The forearm of a robot has a thin cover on each side, 2.2 mm thick, held by eleven M3 screws. Some of these are 100 mm apart. Each cover rests metal to metal on a narrow land, so its position is fixed. Outside the land runs a step 3 mm wide and 1 mm deep, open to the edge. What goes into it must keep out coolant (IP67) without lifting the cover between its screws.

The edge is the tight band round five circles, as (x, z, radius) from the wrist axis: (-219, -44, 6), (-150, -20, 30), (0, 0, 37), (-150, 20, 30), (-219, 44, 6). The screws' centres lie 4.5 mm inside the edge, and their heads have their own seals. Covers come off for service a few times in the arm's life. Two per arm make 4,000 a year.

With 100 mm between screws and a 2.2 mm cover, solid rubber would push the cover off its land. A closed-cell sponge is soft enough, and its cells don't soak up liquid. It is a soft grade of NBR/PVC, which stands oil. EPDM sponge is as soft, but it swells and softens in mineral oil, which most cutting coolants contain, so it couldn't be trusted to keep coolant out.

It is 1.5 mm thick and is squeezed to the step's 1 mm, by a third. That takes up unevenness of the faces while the load on the cover stays small. The land sets the squeeze, so the screws can't crush the sponge.

The ring follows the cover's edge, 0.2 mm inside it, and is 2.8 mm wide, so it fills the step and doesn't stick out. It needs no screw holes, as a 3 mm screw 4.5 mm from the edge just passes inside the ring.

A flat ring of constant width is cut from sheet with a steel-rule die. The outline is the same seen from either face, so one gasket fits both sides of the arm.

The model, in FreeCAD:

```python
"""Forearm gasket. Closed-cell NBR/PVC sponge, squeezed by a third: too soft to bow the cover between its screws.

Drawn flat, with the wrist axis at the origin: the arm's z is y here, and the thickness runs along z.
"""

from math import acos, atan2, cos, hypot, pi, sin

import FreeCAD as App
import Part
from FreeCAD import Vector

SPONGE = 1.5
REBATE_WIDE = 3
FORE_BACK = -225
FORE_HIGH = 50
PRONG_R = 37

FORE_SIDE = [(FORE_BACK + 6, 6 - FORE_HIGH, 6), (-150, 30 - FORE_HIGH, 30), (0, 0, PRONG_R), (-150, FORE_HIGH - 30, 30), (FORE_BACK + 6, FORE_HIGH - 6, 6)]


def tangents(circles):
    """Direction of the outward normal on each straight run of a band round the circles, counter-clockwise."""
    return [atan2(b[1] - a[1], b[0] - a[0]) - acos((a[2] - b[2]) / hypot(b[0] - a[0], b[1] - a[1]))
            for a, b in zip(circles, circles[1:] + circles[:1])]


def band(circles, inset=0.0):
    """The outline of lines and arcs round circles (u, v, radius)."""
    normals, edges = tangents(circles), []

    def rim(circle, angle):
        u, v, r = circle
        return Vector(u + (r - inset) * cos(angle), v + (r - inset) * sin(angle), 0)

    for k, circle in enumerate(circles):
        before, after = normals[k - 1], normals[k]
        turn = (after - before) % (2 * pi)
        following = circles[(k + 1) % len(circles)]
        end = rim(circle, after)
        edges.append(Part.Arc(rim(circle, before), rim(circle, before + turn / 2), end).toShape())
        edges.append(Part.LineSegment(end, rim(following, after)).toShape())
    return Part.Wire(edges)


outer = Part.Face(band(FORE_SIDE, 0.2)).extrude(Vector(0, 0, SPONGE))
inner = Part.Face(band(FORE_SIDE, REBATE_WIDE)).extrude(Vector(0, 0, SPONGE))
gasket = outer.cut(inner)

result = gasket
Part.show(result)
```
